Cover for the radiating strip of a router antenna; two per router, so 400,000 a year. Heights are in mm above the hinge axis, which is 21.4 above the desk. The raised antenna may not pass 180 above the desk.

The foot below is 13.4 across and ends at 11.3. From it rises a spigot, 10.2 across and 10 long, drafted 0.55° a side. A tooth 2.4 wide stands 0.45 proud on the router's side, from 19.5 to 21.3. Two prongs, 7 across their flat faces and narrowing to 6.5 at their ends, run on to 30.3.

The strip is 7.2 wide and 0.8 thick and reaches 136.3. A 1.13 cable is soldered to one face at about 90, and a 3 thick foam pad on that face, from 124 to 132, should be squeezed. The cover must let radio waves through, go on last from above, and not turn or pull off by hand.

Plastic lets the radio waves through; ABS moulds well over one long core drawn from the root.

The root is 13.4 mm round to match the foot. Above the spigot two flats thin the blade to about 6 mm at the tip, so the foam pad touches and is squeezed. The same flats sit on the prongs and stop the blade turning. They keep a 1.4 mm wall, and about 4 mm of room inside at the cable's solder joint.

The bore starts at 10.26 mm, 0.03 mm a side over the spigot, and narrows by 0.55° so that the core releases. Near the tip it is still 7.8 mm wide, enough for the strip.

A window 3 x 1.8 mm on the router's side catches the tooth. The tip is at 138.8 mm, 160 mm over the desk, with a 3.5 mm radius.

CAD program (CadQuery, mm):

```python
"""Blade."""

import cadquery as cq

ANTENNA_D = 13.4
JOINT = 11.3
TIP = 138.8
TIP_R = 3.5
SCOOP = [(7, 21), (4.9, 25), (3.8, 54), (2.9, TIP + 1)]  # half thickness and height of the blade's flats
BLADE_WALL = 1.4
SPIGOT_D = 10.2
SPIGOT_L = 10
SPIGOT_FIT = 0.03
CORE_DRAFT = 0.55
TONGUE_W = 3
TOOTH_L = 1.8


def flats(inset):
    """The blade's side view, drawn across its width."""
    side = [(half - inset, z) for half, z in SCOOP]
    side.insert(0, (side[0][0], 0))
    view = (
        cq.Sketch()
        .polygon([*side, *[(-y, z) for y, z in side[::-1]], side[0]])
        .vertices(">>Y[2]")
        .fillet(8 + inset)
        .reset()
        .vertices(">>Y[-2]")
        .fillet(400)
        .reset()
    )
    return cq.Workplane("YZ", origin=(-ANTENNA_D, 0, 0)).placeSketch(view).extrude(2 * ANTENNA_D)


def blade_hollow():
    return (
        cq.Workplane("XY", origin=(0, 0, JOINT))
        .circle(SPIGOT_D / 2 + SPIGOT_FIT)
        .extrude(TIP - JOINT - 1.8, taper=CORE_DRAFT)
        .intersect(flats(BLADE_WALL))
    )


def is_flat_rim(edge):
    """True for the edges around the two flats, not for the lines across them."""
    box = edge.BoundingBox()
    across = edge.geomType() == "LINE" and edge.Center().z < TIP - 1
    return (box.ymin > 1 or box.ymax < -1) and not across


blade = (
    cq.Workplane("XY", origin=(0, 0, JOINT))
    .circle(ANTENNA_D / 2)
    .extrude(TIP - JOINT)
    .faces(">Z")
    .edges()
    .fillet(TIP_R)
    .faces("<Z")
    .edges()
    .chamfer(0.2)
    .intersect(flats(0))
)
blade = blade.edges().filter(is_flat_rim).fillet(0.5)
blade = blade.cut(blade_hollow())

# a window for the spigot's tooth, on the side toward the case
window = cq.Workplane("XY", origin=(0, 0, JOINT + SPIGOT_L - TOOTH_L - 0.05)).box(
    TONGUE_W, ANTENNA_D, TOOTH_L, centered=(True, False, False)
)
result = blade.cut(window)
```
